Back shell of a toy robot's head, 200,000 a year. Datum: head's middle, x sideways, y back, z up. Outside: a dome 50.6 mm wide, 52 high, 22 deep, its sides cut back to x = ±19.9 (39.8 wide) for the ear covers.

- Front shell at y = 0: lip 0.8 high, 0.95 inside the skin; 3.8 mm spigots for 2 × 8 screws at (±9.5, 18.7), (±10, −21.2).
- Neck: soft 10.8 mm cup on an 8.5 mm ball at z = −21.8, stem 5.6, tilting 15°.
- Ear tabs, 6 × 1.6 mm, with 2.86 mm holes at x = ±15.3.
- Speaker 20 × 4, rim at y = 14.8, z = 7.5.
- Button at (14, 7.5): cap 3.6, stem 4.4, shoulder at y = 16.
- Three LR44 cells along x, z = −10.7, front edges at y = 7, between sprung contacts 10 wide, 1.2 deep each, with 3 mm tails for 0.6 mm wires.
- Cell door 1.4 thick, x = −14.2 to 10.6, 13.2 high, with a round-ended lug 7.2 high that runs on to x = 17.2: hook at x = −14.2, retained M2 screw at x = 13.6, through a 6 mm boss that ends at y = 16.3 and a 4.5 × 0.4 keeper washer, into a 3 × 3 brass insert.

Children mustn't reach the cells.

Nearly everything here faces forward or backward, so one ABS moulding drawn backward can hold it all without slides. The wall is 1.5 mm.

A rebate takes the front's lip with 0.1 mm of play. Four tubes pass the screws and sink their heads. Ribs cradle the neck's cup; they stand 0.1 mm into it, because they touch it only in places.

The cell well is 18.6 × 12 mm: three 5.4 mm cells and two contacts. Saddles in its corners hold the contacts upright while the cells are out, and slots in the floor let their tails through. A fork beneath pinches the leads.

The door lies in a recess with a slot for its hook. The insert goes in from inside, against a shoulder, so tightening the screw can't pull it out. Above it, a 2.3 mm room takes the thread as it backs out.

The speaker sits in a 20.2 mm ring behind five slots, and the button in a stepped guide that keeps it from falling out. Tapered 3 mm pegs hold the ear tabs.

The part in FreeCAD (millimetres):

```python
"""Helmet rear. With the cell well, the leads' clip, the speaker's seat and the button's guide"""

import math
import FreeCAD as App
import Part
from FreeCAD import Vector

DRAFT = 1  # degrees
RIB_DRAFT = 0.7
GAP = 0.02  # round the neck's ball and at its cup's rim
PLAY = 0.25  # across a spigot, peg or key that only locates
CRUSH = 0.05
FAR = 32  # beyond the outside of any one piece
SIDES = (1, -1)
CLEAR_D = 2.2
SINK_D = 4.3
BOSS_D, SPIGOT_D, TUBE_D = 4.2, 3.8, 6.5  # the boss that a screw bites into, its end, and the tube round the screw's head
SCREW_SEAT, SPIGOT_H = 2.2, 0.8  # from the parting to the head; depth to which a boss enters its tube
HEAD_ROWS = [(0, -26.5, 25.2, 22), (6, -26.3, 24.7, 21.8), (11.5, -25.4, 23.1, 20.9), (16, -23.1, 20.6, 19.2),
             (19.5, -19.5, 17.5, 16.7), (22.3, -14.8, 13.4, 13.2), (24.3, -9.6, 9, 9), (25.3, -4.9, 4.7, 4.7)]
HEAD_FULL = (2.8, 2.5)  # chin, crown
HELMET_WALL = 1.5
LIP_SET, LIP_H, LIP_PLAY = 0.95, 0.8, 0.1
HELMET_SCREWS = [(s * x, z) for x, z in ((9.5, 18.7), (10, -21.2)) for s in SIDES]
EAR_SEAM = [(19.9, FAR), (19.9, -3), (19.5, -8), (18.2, -12.5), (16.7, -16.6), (16.8, -19), (18.4, -20.7), (21, -21.3)]  # x, z
NECK_DROP, NECK_D, NECK_TILT = 21.8, 5.6, 15
NECK_RIB_X, NECK_RIB_T, NECK_RIB_TOP = 3.7, 1, -15.7
NECK_RIB_PRESS = 0.1  # the ribs back the neck's seat only in places, so they stand this far into it
EAR_DRAFT = 0.8
EAR_TAB_W, EAR_TAB_T, EAR_PEG_X, EAR_PEG_D, EAR_PEG_TIP = 6, 1.6, 15.3, 3, -1.8
EAR_NOTCH = (EAR_TAB_T + 0.4, EAR_TAB_W + 0.4)
CLIP_Z, CLIP_SLOT, CLIP_T, CLIP_W, CLIP_H = -6, 1.1, 1.1, 2, 2.4  # a fork that pinches the cells' two leads
SPEAKER_Y, SPEAKER_Z = 14.8, 7.5
SPEAKER_RING_T, SPEAKER_RING_H = 1.2, 2.2
SOUND_SLOTS, SOUND_SLOT_W, SOUND_PITCH = (8, 13, 14.5, 13, 8), 1.7, 3
BUTTON_X = 14
BUTTON_Z = 7.5
BUTTON_D = 3.6
BUTTON_PLAY = 0.2
BUTTON_STEM_D = 4.4
BUTTON_SHOULDER = 16
BUTTON_GUIDE_Y = 8
CELL_D, CELL_H, CELLS = 11.6, 5.4, 3  # IEC LR44
WELL_Z, WELL_W, WELL_FLOOR, WELL_WALL = -10.7, 12, 7, 1.3
CONTACT_T = 0.2
CONTACT_R = 1
TONGUE_RUN = 6.8
TONGUE_RISE = 9
TIP_NOTCH_W, TIP_NOTCH_DEPTH, TIP_NOTCH_Y = 5.6, 1.4, 15.5  # the tongue's tip dips into the well's end, so that a cell meets only its ramp
TONGUE_PRESS = 0.1
TAIL_W = 3
TAIL_SLOT = 1
SADDLE_T, SADDLE_W, SADDLE_H, SADDLE_SLOT, SADDLE_LEAD = 1.2, 2.6, 3.2, 0.35, 0.2  # a contact's plate stands in the slots behind two saddles
DOOR_T, DOOR_LEFT, DOOR_RIGHT, DOOR_W, DOOR_PLAY = 1.4, -14.2, 10.6, 13.2, 0.06  # the recess's draft widens the play to 0.2 at the door
DOOR_SCREW_X = 13.6
DOOR_BOSS_D = 6
DOOR_BOSS_Y = 16.3
HOOK_W, HOOK_T, HOOK_Y, HOOK_REACH = 5, 1.1, 16.3, 1.1
INSERT_D, INSERT_L, INSERT_Y = 3, 3, 12.5  # the door screw's brass insert goes in from inside, so that the screw draws it against a shoulder
KEEPER_T = 0.4
KEEPER_Y = DOOR_BOSS_Y - KEEPER_T
THREAD_ROOM_D = 2.3  # between insert and keeper, 0.4 longer than the thread, which backs out into it
SPEAKER_D = 20  # outside diameter
SPEAKER_RIM = 1.6  # width of the gasket on the rim
BALL_D, SEAT_D, SEAT_RIM = 8.5, 10.8, 0.8  # a seat is a cup that reaches so far past its ball's middle


def slope(degrees):
    return math.tan(math.radians(degrees))


def peg(start, end, d, draft=RIB_DRAFT):
    """A round boss or hole, d across at its start, that grows by the draft toward its end."""
    way = Vector(*end) - Vector(*start)
    return Part.makeCone(d / 2, d / 2 + way.Length * slope(draft), way.Length, Vector(*start), way)


def pegs(places, y0, y1, d, draft=RIB_DRAFT):
    return [peg((x, y0, z), (x, y1, z), d, draft) for x, z in places]


def box(x, y, z, length, width, height):
    """A box with its middle at x, y, z."""
    return Part.makeBox(length, width, height, Vector(x - length / 2, y - width / 2, z - height / 2))


def outline(x, y, z, w, h, r):
    """A rectangle round (x, z) at y, with corners of radius r; a slot if r is half of h."""
    def at(i, j):
        return Vector(x + i, y, z + j)

    a, b = w / 2, h / 2
    if r == 0:
        return Part.makePolygon([at(-a, -b), at(a, -b), at(a, b), at(-a, b), at(-a, -b)])
    c, d, k = a - r, b - r, r * math.sqrt(0.5)
    if d < 1e-6:
        curves = [Part.LineSegment(at(-c, -b), at(c, -b)), Part.Arc(at(c, -b), at(a, 0), at(c, b)),
                  Part.LineSegment(at(c, b), at(-c, b)), Part.Arc(at(-c, b), at(-a, 0), at(-c, -b))]
    else:
        curves = [Part.LineSegment(at(-c, -b), at(c, -b)), Part.Arc(at(c, -b), at(c + k, -d - k), at(a, -d)),
                  Part.LineSegment(at(a, -d), at(a, d)), Part.Arc(at(a, d), at(c + k, d + k), at(c, b)),
                  Part.LineSegment(at(c, b), at(-c, b)), Part.Arc(at(-c, b), at(-c - k, d + k), at(-a, d)),
                  Part.LineSegment(at(-a, d), at(-a, -d)), Part.Arc(at(-a, -d), at(-c - k, -d - k), at(-c, -b))]
    return Part.Wire([curve.toShape() for curve in curves])


def bar(x, z, w, h, y, length=FAR, draft=RIB_DRAFT, r=0):
    """A bar that runs back from y and grows by the draft all round."""
    grow = length * slope(draft)
    end = outline(x, y + length, z, w + 2 * grow, h + 2 * grow, r + grow if r else 0)
    return Part.makeLoft([outline(x, y, z, w, h, r), end], True, True)


def polar(r, degrees):
    """A point in the plane y = 0."""
    return Vector(r * math.cos(math.radians(degrees)), 0, r * math.sin(math.radians(degrees)))


def dome(rows, inset, full, draft):
    """Half of a smooth body, lofted along x through rows (x, from, to, height); it runs a little past the parting.
    full, on the side of from and of to: 2 gives elliptic sections, more gives squarer ones. inset: the same body so much further in."""
    middle, reach, sections = (rows[0][0] + rows[-1][0]) / 2, (rows[-1][0] - rows[0][0]) / 2, []
    for k, (x, low, high, top) in enumerate(rows):
        before, after = rows[max(k - 1, 0)], rows[min(k + 1, len(rows) - 1)]
        flare = math.atan2((after[2] - after[1] - before[2] + before[1]) / 2, after[0] - before[0])
        along = inset * (math.sin(flare) if 0 < k < len(rows) - 1 else math.copysign(1, middle - x))
        across, points = inset * math.cos(flare), []
        for turn in map(math.radians, range(-15, 196, 15)):
            power = full[math.cos(turn) > 0]
            r = (abs(math.cos(turn)) ** power + abs(math.sin(turn)) ** power) ** (-1 / power)
            y = (top - across) * r * math.sin(turn)
            z = ((high - low) / 2 - across - slope(draft) * y) * r * math.cos(turn)
            points.append(Vector(x + along - (x - middle) / reach * slope(draft) * y, y, (low + high) / 2 + z))
        arch = Part.BSplineCurve()
        arch.interpolate(Points=points, Parameters=[float(i) for i in range(len(points))])
        sections.append(Part.Wire([arch.toShape(), Part.LineSegment(points[-1], points[0]).toShape()]))
    return Part.makeLoft(sections, True, False, False, 8)


def head_skin(inset=0.0):
    rows = [(-x, *sizes) for x, *sizes in HEAD_ROWS[:0:-1]] + HEAD_ROWS
    return dome(rows, inset, HEAD_FULL, DRAFT)


def ear_zone(inset=0.0, draft=EAR_DRAFT):
    """All that lies beyond the left ear's seam; toward the back it leans in by the draft."""
    seam = [(x - inset, z) for x, z in EAR_SEAM]
    seam = seam[:6] + [(seam[5][0], -FAR)] if inset > 0 else seam + [(FAR, seam[-1][1] - 1)]
    curve = Part.BSplineCurve()
    curve.interpolate(Points=[Vector(x, 0, z) for x, z in seam[1:-1]], InitialTangent=Vector(0, 0, -1),
                      FinalTangent=Vector(0, 0, -1) if inset > 0 else Vector(1, 0, -0.1))
    rest = [seam[-2], seam[-1], (FAR + 1, seam[-1][1]), (FAR + 1, FAR), seam[0], seam[1]]
    rest = Part.makePolygon([Vector(x, 0, z) for x, z in rest])
    face = Part.Face(Part.Wire([curve.toShape()] + rest.Edges))
    along = Vector(-slope(draft), 1, -slope(0.7 * draft)) * FAR
    return face.translated(along * -1).extrude(along * 2)


def behind_parting(shape):
    return shape.common(Part.makeBox(2 * FAR, FAR, 2 * FAR, Vector(-FAR, 0, -FAR)))


def helmet_body(inset=0.0):
    ear = ear_zone(inset)
    half = head_skin(inset).cut([ear, ear.mirror(Vector(0, 0, 0), Vector(1, 0, 0))])
    return half if inset else behind_parting(half)


def helmet_rim(inset):
    return min(behind_parting(helmet_body(inset)).Faces, key=lambda face: face.CenterOfMass.y)


def seat_room(press=0.0):
    """Room for a seat, and beyond its rim for the bare ball."""
    r, ball, shoulder = SEAT_D / 2 - press, BALL_D / 2 + GAP, 14
    bottom, side, rim = Vector(0, 0, -r), Vector(r, 0, 0), Vector(r, 0, SEAT_RIM + GAP)
    neck, top = polar(ball, shoulder), Vector(0, 0, ball)
    curves = [Part.Arc(bottom, polar(r, -45), side), Part.LineSegment(side, rim), Part.LineSegment(rim, neck),
              Part.Arc(neck, polar(ball, (90 + shoulder) / 2), top), Part.LineSegment(top, bottom)]
    face = Part.Face(Part.Wire([curve.toShape() for curve in curves]))
    return face.revolve(Vector(0, 0, 0), Vector(0, 0, 1), 360)


def neck_ribs():
    """An arch of ribs that cradles the neck's seat, on a pad whose lip keeps the ball in"""
    ribs = [bar(x, NECK_RIB_TOP - FAR / 4, NECK_RIB_T, FAR / 2, 0) for x in (-NECK_RIB_X, 0, NECK_RIB_X)]
    arch = bar(0, NECK_RIB_TOP - NECK_RIB_T / 2, 2 * NECK_RIB_X, NECK_RIB_T, 0)
    pad = bar(0, -NECK_DROP - SEAT_RIM - PLAY - FAR / 4, SEAT_D, FAR / 2, 0)
    return pad.multiFuse(ribs + [arch]).removeSplitter()


def helmet_openings():
    """The neck's socket and mouth, and the notches for the ears' tabs."""
    mouth = NECK_D / 2 / math.cos(math.radians(NECK_TILT)) + 0.1
    seat = seat_room(NECK_RIB_PRESS).rotated(Vector(0, 0, 0), Vector(0, 1, 0), 180).translated(Vector(0, 0, -NECK_DROP))
    notches = [box(s * EAR_SEAM[1][0], 0, 0, HELMET_WALL * 3, *EAR_NOTCH) for s in SIDES]
    return [seat, peg((0, 0, -NECK_DROP), (0, 0, -FAR), 2 * mouth, NECK_TILT)] + notches


def tongue_crest():
    """How far the crest of a contact's tongue stands out from the wall."""
    rise, r = math.radians(TONGUE_RISE), CONTACT_R + CONTACT_T / 2
    return CONTACT_T + 2 * r * (1 - math.cos(rise)) + TONGUE_RUN * math.sin(rise)


WELL_L = CELLS * CELL_H + 2 * (tongue_crest() - TONGUE_PRESS)
CELL_Y = WELL_FLOOR + CELL_D / 2
DOOR_SCREW_AT = [(DOOR_SCREW_X, WELL_Z)]


def well_prism(grow, y):
    """The cell well's outline, grown all round, from y to the back."""
    return bar(0, WELL_Z, WELL_L + 2 * grow, WELL_W + 2 * grow, y, r=0.6 + grow)


def door_prism(grow, draft):
    door = bar((DOOR_LEFT + DOOR_RIGHT) / 2, WELL_Z, DOOR_RIGHT - DOOR_LEFT + 2 * grow, DOOR_W + 2 * grow,
               WELL_FLOOR, draft=draft, r=1.2 + grow)
    h = DOOR_BOSS_D + 1.2 + 2 * grow
    ear = bar(DOOR_SCREW_X - DOOR_BOSS_D / 2, WELL_Z, DOOR_BOSS_D + h, h, WELL_FLOOR, draft=draft, r=h / 2)
    return door.fuse(ear).removeSplitter()


def tip_notches():
    # at the hook's end it runs on into the hook's slot
    return bar(-TIP_NOTCH_DEPTH / 4, WELL_Z, WELL_L + 2.5 * TIP_NOTCH_DEPTH, TIP_NOTCH_W, TIP_NOTCH_Y, FAR / 4)


def contact_saddles():
    """In the four corners of the well's floor, clear of the cells: they keep the contacts upright while the cells are out."""
    x, r = WELL_L / 2 - SADDLE_SLOT, CELL_D / 2 + PLAY
    cells = [(0, -x), (r + SADDLE_LEAD, -x), (r, SADDLE_LEAD - x), (r, x - SADDLE_LEAD), (r + SADDLE_LEAD, x), (0, x), (0, -x)]
    cells = Part.Face(Part.makePolygon([Vector(along, CELL_Y + out, WELL_Z) for out, along in cells]))
    cells = cells.revolve(Vector(0, CELL_Y, WELL_Z), Vector(1, 0, 0), 360)
    return [bar(i * (x - SADDLE_T / 2), WELL_Z + j * (WELL_W - SADDLE_W + WELL_WALL / 2) / 2,
                SADDLE_T, SADDLE_W + WELL_WALL / 2, WELL_FLOOR, SADDLE_H, -RIB_DRAFT).cut(cells)
            for i in SIDES for j in SIDES]


speaker, button = [(0, SPEAKER_Z)], [(BUTTON_X, BUTTON_Z)]
ears = [(s * EAR_PEG_X, 0) for s in SIDES]

room = helmet_body(HELMET_WALL)
room = room.cut(pegs(HELMET_SCREWS, 0, FAR, TUBE_D))
room = room.cut(neck_ribs())
room = room.cut(well_prism(WELL_WALL, WELL_FLOOR - WELL_WALL))
room = room.cut(door_prism(1.1, DRAFT).cut(head_skin(2 * DOOR_T)))
room = room.cut(pegs(DOOR_SCREW_AT, INSERT_Y - INSERT_L - 0.5, FAR, DOOR_BOSS_D + 2.4, DRAFT))
room = room.cut([bar(s * (CLIP_SLOT + CLIP_T) / 2, CLIP_Z, CLIP_T, CLIP_W, WELL_FLOOR - WELL_WALL - CLIP_H,
                     CLIP_H + WELL_WALL / 2, r=0.4) for s in SIDES])
ring = pegs(speaker, SPEAKER_Y - SPEAKER_RING_H, FAR, SPEAKER_D + 0.2 + 2 * SPEAKER_RING_T, 1.5)[0]
room = room.cut(ring.cut(pegs(speaker, 0, FAR, SPEAKER_D - 2 * SPEAKER_RIM + 1, -1.5)))
room = room.cut(pegs(button, BUTTON_GUIDE_Y, FAR, BUTTON_STEM_D + 2.8, DRAFT))
room = room.cut(pegs(ears, EAR_TAB_T / 2 + 0.15, FAR, EAR_PEG_D + 0.6))
room = room.cut([bar(s * (EAR_PEG_X + 3), 0, 6, 1, EAR_TAB_T) for s in SIDES])
# ties the well to the lower tubes
room = room.cut([bar(x, z + TUBE_D / 2, TUBE_D - 0.9, 2 * WELL_WALL + 1, WELL_FLOOR - WELL_WALL + 0.2, draft=DRAFT, r=0.5)
                 for x, z in HELMET_SCREWS[2:]])
# ties the guide to the side wall
room = room.cut(bar(BUTTON_X + BUTTON_STEM_D, BUTTON_Z, BUTTON_STEM_D, BUTTON_D, BUTTON_GUIDE_Y + 0.5, draft=DRAFT))

shell = helmet_body()
shell = shell.cut(helmet_rim(LIP_SET - LIP_PLAY).extrude(Vector(0, LIP_H + LIP_PLAY, 0)))
shell = shell.cut(room)
shell = shell.fuse(pegs(HELMET_SCREWS, LIP_H + LIP_PLAY, 0, BOSS_D + 1.2, -DRAFT))
shell = shell.cut(pegs(HELMET_SCREWS, SPIGOT_H, -1, SPIGOT_D + PLAY, DRAFT))
shell = shell.cut(pegs(HELMET_SCREWS, SCREW_SEAT, FAR, SINK_D) + pegs(HELMET_SCREWS, 0, SCREW_SEAT, CLEAR_D))
shell = shell.fuse(pegs(ears, EAR_TAB_T, EAR_PEG_TIP, EAR_PEG_D, -DRAFT))
shell = shell.cut(helmet_openings())
# speaker and button
shell = shell.cut(pegs(speaker, SPEAKER_Y, SPEAKER_Y - SPEAKER_RING_H - 0.1, SPEAKER_D + 0.2))
shell = shell.cut([bar(0, SPEAKER_Z + (k - len(SOUND_SLOTS) // 2) * SOUND_PITCH, length, SOUND_SLOT_W,
                       SPEAKER_Y, FAR / 4, -DRAFT, SOUND_SLOT_W / 2) for k, length in enumerate(SOUND_SLOTS)])
shell = shell.cut(pegs(button, BUTTON_SHOULDER, BUTTON_GUIDE_Y - 1, BUTTON_STEM_D + 2 * BUTTON_PLAY))
shell = shell.cut(pegs(button, BUTTON_SHOULDER, FAR, BUTTON_D + 2 * BUTTON_PLAY))
# cell well, with the slots for the contacts' tails and tips and for the door's hook
shell = shell.cut(well_prism(0, WELL_FLOOR))
shell = shell.fuse(contact_saddles())
shell = shell.cut(door_prism(DOOR_PLAY, RIB_DRAFT).cut(head_skin(DOOR_T)))
shell = shell.cut([box(s * (WELL_L - TAIL_SLOT) / 2, WELL_FLOOR - WELL_WALL / 2, WELL_Z,
                       TAIL_SLOT, WELL_WALL, TAIL_W + 2 * PLAY) for s in SIDES])
shell = shell.cut(tip_notches())
hook_x = DOOR_LEFT - 0.25
shell = shell.cut(box(hook_x + 1.5 * HOOK_T, HOOK_Y, WELL_Z, 3 * HOOK_T, FAR / 4, HOOK_W + 0.6))
shell = shell.cut(box(hook_x, HOOK_Y - FAR / 16, WELL_Z, 2 * HOOK_REACH + 0.3, FAR / 8, HOOK_W + 0.6))
shell = shell.cut(pegs(DOOR_SCREW_AT, KEEPER_Y, FAR, DOOR_BOSS_D + 0.3) + pegs(DOOR_SCREW_AT, INSERT_Y, KEEPER_Y, THREAD_ROOM_D))
shell = shell.cut(pegs(DOOR_SCREW_AT, INSERT_Y, INSERT_Y - 2 * INSERT_L, INSERT_D - CRUSH, 0.5))

result = shell.removeSplitter()
Part.show(result)
```
